- Job: structural middle of a fanless computing card. It spaces the cover from the board, floors the air duct and carries heat from power chips up to a cooling plate.
- Datum: x from tail, y from top edge, z from the back. Body 267 × 98.5 mm.
- Board: x 2.5–264.5, y 2.5–98.4, top z 4.24. Its finger tab, x 137.3–221.6, runs out past y 98.4, and the frame must stay clear of its lanes. Cover seats at z 13.
- Ten M2 screws pass through at x 9, 65, 113, 228, 253 and y 12.2, 93.2.
- Duct: 76 wide, centred at y 52.7.
- GPU: 55 square at x 150, y 52.7, top z 8.24. A cooling plate, underside z 11.15, presses on it with a 46 mm square pedestal; four 4 mm screws on 64 × 62 pass through.
- Chip rows: 6 × 61 at x 94 and 206, top z 5.04, 18 W each. Thermal pads: 1.5, squeezed 10 to 30%.
- Inlet: x 2.5–19, y 19.5–38.5, top z 14.24.
- Link openings: 49 wide at x 117.4, 173.8, 230.2, up to z 7.
- End plate: two M2 screws at y 11.5, 93.9, z 10.8.
- 100,000 a year.

The part needs bosses, ribs and openings at many heights, and it must conduct heat. At 100,000 a year that means die-cast aluminium A380, tapped and painted.

The deck is 1.5 mm thick with its top at z 10. That leaves 1.15 mm under the cooling plate, so a 1.5 mm pad is squeezed by 23%. Two ribs reach down to z 6.19 and leave the same gap over the chips. Without them the pads would fill 3.5 mm and lose three times the temperature.

A 57 mm window lets the cooling plate reach the GPU, and 5 mm holes clear its screws. Ten bosses, 5.4 mm across, stand on the board. Their holes taper from 3.1 to 2.5 mm, as cast.

Outer faces have 1.5° of draft and inner ones 3.5°, so the skirt is about 1.6 mm thick at its rim. Pockets lighten the side rails between bosses. The end threads are 6 mm deep, in solid metal beyond the last pockets.

The model, in FreeCAD:

```python
"""Base frame."""

from math import radians, tan
import FreeCAD as App
import Part
from FreeCAD import Vector

LENGTH = 267
WIDTH = 98.5
BAND = 13  # height of the black frame
DUCT_Y = 52.7  # middle of the air duct
BOARD_T = 1.57
BOARD_Z = 2.67
BOARD_TOP = BOARD_Z + BOARD_T
KEY_FROM_BRACKET = 59.05
TAB_SHORT, TAB_LONG = 12.15, 72.15  # finger tab, either side of the key
BRACKET_T = 0.86
SINK = 0.6
VENT_Z = 22.2
VENT_SCREW_PITCH = (82.4, 22.8)
M2 = 2
M2_CORE = 1.6
BRACKET_X = LENGTH + SINK  # inner face
KEY_X = BRACKET_X + BRACKET_T - KEY_FROM_BRACKET
VENT_SCREWS = [(DUCT_Y + i * VENT_SCREW_PITCH[0] / 2, VENT_Z + j * VENT_SCREW_PITCH[1] / 2) for j in (-1, 1) for i in (-1, 1)]
END_THREAD = 6
END_DRILL = 7.5
END_CHAMFER = 3
THROAT_W = 76
SCREW_X = (9, 65, 113, 228, 253)
SCREW_SPAN = 81
SCREWS = [(x, DUCT_Y + side * SCREW_SPAN / 2) for side in (-1, 1) for x in SCREW_X]
DRAFT_OUT, DRAFT_IN, FRAME_WALL, FRAME_R = 1.5, 3.5, 1.9, 0.8
DECK_Z, DECK_T, BOSS_D, BOSS_HOLE, GPU_WINDOW, CLAMP_CLEAR = 8.5, 1.5, 5.4, 2.5, 57, 5
DECK_TOP = DECK_Z + DECK_T
LINK_X = 173.8
LINK_PITCH = 56.4
LINK_W = 49
LINK_H = 7
LINKS = [LINK_X + i * LINK_PITCH for i in (-1, 0, 1)]
GPU_X = 150
STAGE_OFFSET = 56
STAGE_SIZE = (6, 5, 0.8)
STAGE_X = [GPU_X - STAGE_OFFSET, GPU_X + STAGE_OFFSET]
INLET_AT = (2.5, 29)
INLET_SIZE = (16.5, 19, 10)
PAD_GAP = 1.15
STAGE_PAD = (6, 63)
CLAMP_PITCH = (64, 62)
CLAMPS = [(GPU_X + i * CLAMP_PITCH[0] / 2, DUCT_Y + j * CLAMP_PITCH[1] / 2) for i in (-1, 1) for j in (-1, 1)]


def centred_corners(size, r):
    return (-size[0] / 2, -size[1] / 2, size[0] / 2, size[1] / 2, r)


def fillet_level(shape, z, r):
    """Round the edges that lie flat at height z."""
    edges = [e for e in shape.Edges if all(abs(v.Z - z) < 1e-4 for v in e.Vertexes)]
    return shape.makeFillet(r, edges)


def drafted(corners, z0, z1, angle=DRAFT_IN, r=0):
    """A prism that narrows from z0 toward z1, its far end rounded."""
    x0, y0, x1, y1, corner_r = corners
    height = abs(z1 - z0)
    inset = height * tan(radians(angle))
    # centres of the corner radii
    cx0, cy0, cx1, cy1 = x0 + corner_r, y0 + corner_r, x1 - corner_r, y1 - corner_r

    section = [(y0, z0), (y1, z0), (y1 - inset, z1), (y0 + inset, z1), (y0, z0)]
    along_x = Part.Face(Part.makePolygon([Vector(cx0, y, z) for y, z in section])).extrude(Vector(cx1 - cx0, 0, 0))
    section = [(x0, z0), (x1, z0), (x1 - inset, z1), (x0 + inset, z1), (x0, z0)]
    along_y = Part.Face(Part.makePolygon([Vector(x, cy0, z) for x, z in section])).extrude(Vector(0, cy1 - cy0, 0))

    if corner_r:
        low_r, high_r = (corner_r, corner_r - inset) if z1 > z0 else (corner_r - inset, corner_r)
        quarters = []
        for i, (x, y) in enumerate([(cx1, cy1), (cx0, cy1), (cx0, cy0), (cx1, cy0)]):
            centre = Vector(x, y, min(z0, z1))
            quarter = Part.makeCone(low_r, high_r, height, centre, Vector(0, 0, 1), 90)
            quarter.rotate(centre, Vector(0, 0, 1), 90 * i)
            quarters.append(quarter)
        prism = along_x.multiFuse([along_y] + quarters).removeSplitter()
    else:
        prism = along_x.common(along_y)
    if r:
        prism = fillet_level(prism, z1, r)
    return prism


def frame_trough():
    """The floor of the air duct, open at both ends."""
    return drafted((-40, DUCT_Y - THROAT_W / 2, LENGTH + 40, DUCT_Y + THROAT_W / 2, 0), BAND, DECK_TOP, r=FRAME_R)


def frame_openings():
    """What goes through the deck, and the pockets that lighten the side rails."""
    x, y = INLET_AT
    cuts = [drafted((-4, y - INLET_SIZE[1] / 2 - 1.5, x + INLET_SIZE[0] + 1.5, y + INLET_SIZE[1] / 2 + 1.5, 1.5), DECK_TOP, BOARD_TOP - 0.5)]
    cuts += [drafted(centred_corners((GPU_WINDOW, GPU_WINDOW), 2), DECK_TOP, DECK_Z).translated(Vector(GPU_X, DUCT_Y, 0))]
    cuts += [Part.makeCone(CLAMP_CLEAR / 2, CLAMP_CLEAR / 2 + 0.15, DECK_T, Vector(x, y, DECK_Z)) for x, y in CLAMPS]
    rails = ((FRAME_WALL, DUCT_Y - THROAT_W / 2 - 1.5), (DUCT_Y + THROAT_W / 2 + 1.5, WIDTH - FRAME_WALL))
    for x0, x1 in zip(SCREW_X, SCREW_X[1:]):
        cuts += [drafted((x0 + BOSS_D / 2, y0, x1 - BOSS_D / 2, y1, 1.5), BAND, DECK_TOP, r=FRAME_R) for y0, y1 in rails]
    return cuts


def frame_casting():
    spread = (DECK_Z - BOARD_TOP) * tan(radians(DRAFT_IN))
    # room for the board's parts
    hollow = drafted((FRAME_WALL, FRAME_WALL, LENGTH - FRAME_WALL, WIDTH - FRAME_WALL, 2), 0, DECK_Z)
    for x, y in SCREWS:  # the bosses on the slot side run into the wall
        r = BOSS_D / 2 + spread
        hollow = hollow.cut(drafted((x - r, y - r, x + r, y + (r if y < DUCT_Y else 3 * r), r - 0.5), DECK_Z, BOARD_TOP))
    for x in STAGE_X:  # ribs that reach down to the power stages
        rib = drafted(centred_corners((STAGE_PAD[0] + 0.4, STAGE_PAD[1] + 0.4), 1), DECK_Z, BOARD_TOP + STAGE_SIZE[2] + PAD_GAP)
        hollow = hollow.cut(rib.translated(Vector(x, DUCT_Y, 0)))
    hollow = fillet_level(hollow, DECK_Z, FRAME_R)

    frame = drafted((0, 0, LENGTH, WIDTH, 0.6), BAND, 0, DRAFT_OUT)
    for tool in [hollow, frame_trough(), *frame_openings()]:
        frame = frame.cut(tool)
    frame = frame.cut(drafted((-5, WIDTH - 4.5, LENGTH + 5, WIDTH + 5, 0), 0, BOARD_TOP))  # the board's slot side
    frame = frame.cut(drafted((KEY_X - TAB_LONG - 1, WIDTH - 4, KEY_X + TAB_SHORT + 1, WIDTH + 5, 0), 0, BOARD_TOP + 1))  # over the lanes
    for x in LINKS:
        frame = frame.cut(drafted((x - LINK_W / 2 - 0.2, -2, x + LINK_W / 2 + 0.2, 5, 0), 0, LINK_H, DRAFT_OUT))
    for x, y in SCREWS:
        frame = frame.cut(Part.makeCone(BOSS_HOLE / 2 + 0.3, BOSS_HOLE / 2, BAND - BOARD_TOP, Vector(x, y, BOARD_TOP)))
    return frame.removeSplitter()


frame = frame_casting()
inward = Vector(-1, 0, 0)
for y, z in VENT_SCREWS[:2]:
    mouth = Vector(LENGTH, y, z)
    frame = frame.cut(Part.makeCylinder(M2 / 2, END_THREAD, mouth, inward))
    frame = frame.cut(Part.makeCone(END_CHAMFER / 2, 0, END_CHAMFER / 2, mouth, inward))
    frame = frame.cut(Part.makeCylinder(M2_CORE / 2, END_DRILL, mouth, inward))

result = frame
Part.show(result)
```
